This is the upright link between a robot's shoulder and elbow, 400 a year. Datum: the lower reducer's output face and its axis; "inboard" is toward the robot's middle.

- Lower output: pilot Ø80, 12 M10 on Ø110, two Ø10 pins on Ø148. A steel ring, Ø92 inside, Ø128 outside and 4 mm thick, lies under the screws' heads.
- Upper output: axis 680 mm up, face 17 mm outboard; pilot Ø80, 8 M10 on Ø110, two Ø10 pins on Ø110.
- Both axes end on Ø35 buffers. The lower ones are centred 141 mm from their axis, 10 mm inboard, and meet faces 36 mm apart above it. The upper ones are centred 121 mm from their axis, level with the datum face within 1 mm, and meet faces 32 mm apart below it. Beside one upper buffer, 21 to 32 mm inboard, the forearm has a metal heel, which the block reaches after 6 mm of squash.
- Zero-setting pins feel a notch 159 mm above the lower axis, 30 mm inboard, and one 142 mm below the upper, 32 mm inboard.
- A Ø42 cable conduit enters low and leaves high on the outboard side; its clamps need two M6, 52 mm apart. An earth wire's lug needs one M5 inside the link.
- Peak torque 2,400 N m below, 1,020 above. Both axes turn at up to 156 degrees a second. The forearm hangs 104 mm inboard. Light weight counts.

The forearm hangs beside the link, so the link is twisted as well as bent. A closed box resists both, and a cored sand casting in A356 makes one in a single piece at light weight.

The box is 184 mm wide at the inboard side and narrows toward a bowed back, with 9 mm walls. Two windows in the back carry the core, let the conduit in and out, and give a straight way to the output screws. The hub floors are 20 mm thick. At peak torque each of the 12 lower screws must hold 2,400 / 0.055 / 12 = 3.6 kN by friction, about what an M10 at 27 kN preload gives. That leaves no reserve, so the two pins back it up: alone they would take 2,400 / 0.148 = 16.2 kN each, or 16,200 / (10 x 11) = 147 MPa on the casting, which in temper T6 yields at about 165.

At peak torque the drive alone presses the lower block on its buffer with 2,400 / 0.141 = 17 kN. The block is 36 x 48 mm and is met 22 mm beyond its pad, so its root sees 17,000 x 22 / (48 x 36² / 6) = 36 MPa, and would yield near 78 kN. A run into the stop at full speed must also halt the moving arm, and that force is still open: it has to be worked out from the arm's inertia and the buffer's squash, and stay under 78 kN, before the casting is released. The same is open for the upper block, which is 32 x 46 mm and has no pad. Met by its buffer 21.5 mm from the root, it would yield near 165 x (46 x 32² / 6) / 21.5 = 60 kN; on the metal heel, 47.5 mm from the root, near 27 kN. Its strike has to be worked out too, and stay under these. The lower block stands on a wide pad with a 4 mm fillet at the root, and two 12 mm ribs behind each block run from wall to wall. One of these ribs at each end also carries the clamp's bosses. Both hubs are faced and bored in one set-up, which keeps the axes parallel.

The part in CadQuery (millimetres):

```python
"""Link arm. The origin is on the lower axis (A2), in the robot's middle plane: y points outboard, with the datum face at y = 104, and z points up to the upper axis (A3)."""

import math
import cadquery as cq

LINK_LENGTH = 680
DRAFT = 1.2  # sand castings
STOCK = 3  # on their machined faces
LEAD_IN = 0.8


class Cycloid:
    def __init__(self, height, output, bolts, dowels):
        self.height = height  # output face above the seat
        self.output = output
        self.bolts = bolts
        self.dowels = dowels  # circle of the output's two dowels


class Lug:
    """The link arm's block that meets an axis' two buffers."""
    def __init__(self, block, block_half, block_face, gauge_r):
        self.block = block  # its radii
        self.block_half = block_half
        self.block_face = block_face  # y
        self.gauge_r = gauge_r


MAIN_GEAR = Cycloid(49, 176, 12, 148)
ELBOW_GEAR = Cycloid(40, 136, 8, 110)
OUTPUT_CIRCLE = 110
OUTPUT_PILOT = 80
CLAMP_RING = (92, 128, 4)  # steel under the heads of the A2 output screws: bore, outside, thickness
OUTPUT_DOWEL = (10, 24)
DOWEL_GRIP = 0.02
A2_SEAT = 55
A2_LUG = Lug((124, 172), 18, 74, 159)
LINK_FACE, LINK_PARTING, LINK_R, LINK_LEAN, LINK_WALL = 125, 131, 92, 14, 9
LINK_BACK = ((-100, 180), (0, 215), (120, 260), (230, 276), (400, 271), (520, 254), (680, 202), (780, 160))  # along it, and y
LINK_WINDOW, LINK_WINDOW_TIP, LINK_WINDOW_LENGTH, HUB_FLOOR = 66.5, 36, 150, 20
BLOCK_PAD, BLOCK_FILLET, BLOCK_RIB = ((72, 60), (46, 186), 116), 4, (12, 165)  # under the A2 block: half widths along the arm, and y; two ribs behind each block: thickness and y
LINK_CLAMP_Y, CLAMP_BOSS = 180, 16  # under each window a conduit clamp stands on two bosses of a rib: their top and diameter
A2_FACE = A2_SEAT + MAIN_GEAR.height
A3_SEAT = 81
A3_FACE = A3_SEAT + ELBOW_GEAR.height
A3_LUG = Lug((106, 152), 16, 72, 142)
NOTCH_LENGTH, NOTCH_DEPTH, NOTCH_FLOOR = 3, 1, 0.1
PITCH = {5: 0.8, 6: 1}
CLEARANCE = {10: 11}
DRILL_POINT = 0.36  # of the drill, as a share of its radius


def polar(r, angle):
    return r * math.cos(math.radians(angle)), r * math.sin(math.radians(angle))


def ring(d, count, start=0):
    return [polar(d / 2, start + k * 360 / count) for k in range(count)]


def outline(points, workplane):
    """A closed wire from corners (u, v); a third number rounds the corner."""
    spots, runs = [cq.Vector(p[0], p[1]) for p in points], []
    for k, (p, spot) in enumerate(zip(points, spots)):
        if len(p) < 3:
            runs.append((spot, None, spot))
            continue
        size = p[2]
        a, b = (spots[k - 1] - spot).normalized(), (spots[(k + 1) % len(spots)] - spot).normalized()
        half = a.getAngle(b) / 2
        back = size / math.tan(half)
        crown = spot + (a + b).normalized() * (size / math.sin(half) - size)
        runs.append((spot + a * back, crown, spot + b * back))
    wire = workplane.moveTo(runs[-1][2].x, runs[-1][2].y)
    for start, crown, end in runs:
        wire = wire.lineTo(start.x, start.y)
        if crown is not None:
            wire = wire.threePointArc((crown.x, crown.y), (end.x, end.y))
    return wire.close()


def spin(points, x=0, y=0, z=0):
    """Revolves the half section (radius, height) about an axis along y."""
    return outline(points, cq.Workplane("XY", origin=(x, y, z))).revolve(360, (0, 0, 0), (0, 1, 0))


def side(y=0, z=0):
    """The side view: u along x, v along z."""
    return cq.Workplane("XZ", origin=(0, y, z))


def two_circles(r1, r2, length, plane):
    """Two circles along u, joined by tangents."""
    u = (r1 - r2) / length
    v = math.sqrt(1 - u * u)
    return (
        cq.Workplane(plane)
        .moveTo(r1 * u, r1 * v)
        .lineTo(length + r2 * u, r2 * v)
        .threePointArc((length + r2, 0), (length + r2 * u, -r2 * v))
        .lineTo(r1 * u, -r1 * v)
        .threePointArc((-r1, 0), (r1 * u, r1 * v))
        .close()
    )


def tapped_hole(d, depth, x, y, z):
    """A blind thread that goes down along -y, with its tap drill."""
    r, core, deep = d / 2, (d - PITCH[d]) / 2, depth + 3 * PITCH[d]
    return spin([(0, 0.5), (r, 0.5), (r, -depth), (core, -depth), (core, -deep), (0, -deep - DRILL_POINT * core)], x, y, z)


CLAMP_SCREWS = 52


def machine_hub(link, z, up, face, gear, lug):
    seat, floor = side(face, z), side(face + HUB_FLOOR, z)
    spots = ring(OUTPUT_CIRCLE, gear.bolts)
    # face
    link = link.cut(seat.circle(gear.output / 2 + 4).extrude(STOCK + 1.5))
    # pilot
    r, depth = OUTPUT_PILOT / 2, HUB_FLOOR + 4
    link = link.cut(spin([(0, -0.5), (r + LEAD_IN, -0.5), (r + LEAD_IN, 0), (r, LEAD_IN), (r, depth), (0, depth)], y=face, z=z))
    # screws and their seats
    link = link.cut(seat.pushPoints(spots).circle(CLEARANCE[10] / 2).extrude(-HUB_FLOOR - 1))
    if gear is MAIN_GEAR:
        link = link.cut(floor.circle((CLAMP_RING[1] + 1) / 2).extrude(-3.5))
    else:
        link = link.cut(floor.pushPoints(spots).circle(17.5 / 2).extrude(-3.5))
    # tight holes for half of each dowel
    r, depth = (OUTPUT_DOWEL[0] - DOWEL_GRIP) / 2, OUTPUT_DOWEL[1] / 2 + 1
    for u, v in ring(gear.dowels, 2, -180 / gear.bolts):
        link = link.cut(spin([(0, -0.5), (r, -0.5), (r, depth), (0, depth + DRILL_POINT * r)], u, face, z + v))
    # block face and its notch
    link = link.cut(side(lug.block_face, z + up * sum(lug.block) / 2).circle(31).extrude(STOCK + 1.5))
    half = NOTCH_DEPTH + 0.5
    vee = (
        side(lug.block_face - 0.5, z + up * lug.gauge_r)
        .slot2D(NOTCH_LENGTH + 2 * half, 2 * half, 90)
        .extrude(NOTCH_FLOOR / 2 - half, taper=45)
    )
    return link.cut(vee)


BLOCKS = ((0, 1, A2_LUG), (LINK_LENGTH, -1, A3_LUG))
LINK_CLAMPS = [z + up * (lug.block[0] + BLOCK_RIB[0] / 2) for z, up, lug in BLOCKS]
LINK_EARTH = (0, LINK_FACE + LINK_WALL - 0.7, 80)  # inside, behind the lower window


def link_hull(wall):
    """Wide on the inner face and narrow on the bowed back, less a wall all round."""
    upright = cq.Plane((0, LINK_PARTING + (3 if wall else 0), 0), (0, 0, 1), (0, 1, 0))
    r = LINK_R - wall - (1 if wall else 0)
    back = (
        cq.Workplane("YZ", origin=(-120, 0, 0))
        .spline([(y - wall, z) for z, y in LINK_BACK])
        .lineTo(300, LINK_BACK[-1][0])
        .lineTo(300, LINK_BACK[0][0])
        .close()
        .extrude(240)
    )
    hull = (
        two_circles(r, r, LINK_LENGTH, upright)
        .extrude(150, taper=LINK_LEAN)
        .cut(back)
        .faces(">Y").edges().fillet(6)
    )
    if wall:
        return hull.faces("<Y").edges().fillet(4)
    return hull.union(two_circles(r, r, LINK_LENGTH, upright).extrude(LINK_FACE - LINK_PARTING, taper=30))


def stop_block(z, up, lug):
    half, (low, high) = lug.block_half + 0.5, (z + up * r for r in lug.block)
    corners = [(-half, low, 4), (half, low, 4), (half, high, 4), (-half, high, 4)]
    return outline(corners, side(LINK_FACE + 2)).extrude(LINK_FACE + 4 - lug.block_face, taper=DRAFT)


def a2_block():
    """It stands on a pad that spreads a crash into the hub and the side walls."""
    (near, low), (far, high), y = BLOCK_PAD
    half, (inner, outer) = A2_LUG.block_half, A2_LUG.block
    corners = [(-near, low, 16), (near, low, 16), (far, high, 24), (-far, high, 24)]
    return (
        outline(corners, side(LINK_FACE + 1))
        .extrude(LINK_FACE + 1 - y, taper=30)
        .union(stop_block(*BLOCKS[0]))
        .edges(cq.selectors.BoxSelector((-half - 2, y - 0.1, inner - 2), (half + 2, y + 0.1, outer + 2)))
        .fillet(BLOCK_FILLET)
    )


def link_body():
    link = link_hull(0)
    for z, face, r in ((0, A2_FACE, 86), (LINK_LENGTH, A3_FACE, 70)):
        link = link.union(spin([(0, face - STOCK), (r, face - STOCK), (r + 1.5, LINK_FACE + 2), (0, LINK_FACE + 2)], z=z))
    link = link.union(a2_block()).union(stop_block(*BLOCKS[1]))
    # pips on which the casting is located
    pip = spin([(0, LINK_R - 6), (7, LINK_R - 6), (6, LINK_R + 7, 3), (0, LINK_R + 7)]).rotate((0, 0, 0), (0, 1, 0), 30)
    link = link.union(pip.rotate((0, 0, 0), (1, 0, 0), 90).translate((0, LINK_PARTING, LINK_LENGTH)))
    return link.union(pip.rotate((0, 0, 0), (0, 0, 1), 90).translate((0, LINK_PARTING, 0)))


def link_room():
    """The inside with both windows, which carry the core."""
    room = link_hull(LINK_WALL).cut(side(LINK_FACE, LINK_LENGTH).circle(75).extrude(LINK_FACE - A3_FACE - HUB_FLOOR - 2))
    for z, up, face in ((0, 1, A2_FACE), (LINK_LENGTH, -1, A3_FACE)):
        window = two_circles(LINK_WINDOW, LINK_WINDOW_TIP, LINK_WINDOW_LENGTH, cq.Plane((0, 150, z), (0, 0, up), (0, 1, 0)))
        room = room.union(window.extrude(150, taper=DRAFT))
        room = room.union(spin([(0, face - 35), (35, face - 35), (37, face + HUB_FLOOR + 2), (LINK_WINDOW - 1, face + HUB_FLOOR + 2), (LINK_WINDOW - 1, 155), (0, 155)], z=z))
    half, top, floor = BLOCK_RIB[0] / 2, BLOCK_RIB[1], LINK_FACE + LINK_WALL
    for z, up, lug in BLOCKS:  # behind each block, two ribs go from wall to wall
        first, second = sorted((z + up * (lug.block[0] + half), z + up * (lug.block[1] - half)))
        ribs = [(floor - 2, first - half - 22), (floor + 6, first - half - 1, 8), (top, first - half + 1, 3), (top, first + half - 1, 3), (floor + 8, first + half + 1, 6)]
        ribs += [(y, first + second - at, *r) for y, at, *r in ribs[::-1]]
        room = room.cut(outline(ribs, cq.Workplane("YZ")).extrude(LINK_R, both=True))
    r, foot = CLAMP_BOSS / 2, floor - 2 - LINK_CLAMP_Y
    for z in LINK_CLAMPS:
        for x in (-CLAMP_SCREWS / 2, CLAMP_SCREWS / 2):
            room = room.cut(spin([(0, foot), (r + 2, foot), (r, STOCK, 2), (0, STOCK)], x, LINK_CLAMP_Y, z))
    return room


def make_link_arm():
    link = link_body().cut(link_room())
    link = machine_hub(link, 0, 1, A2_FACE, MAIN_GEAR, A2_LUG)
    link = machine_hub(link, LINK_LENGTH, -1, A3_FACE, ELBOW_GEAR, A3_LUG)
    # earth seat and screw
    link = link.cut(side(*LINK_EARTH[1:]).circle(6).extrude(-2.5))
    link = link.cut(tapped_hole(5, 10, *LINK_EARTH))
    # clamp seats and screws
    for z in LINK_CLAMPS:
        for x in (-CLAMP_SCREWS / 2, CLAMP_SCREWS / 2):
            link = link.cut(side(LINK_CLAMP_Y, z).moveTo(x, 0).circle(CLAMP_BOSS / 2 + 2).extrude(-STOCK - 1.5))
            link = link.cut(tapped_hole(6, 11, x, LINK_CLAMP_Y, z))
    return link


result = make_link_arm()
```
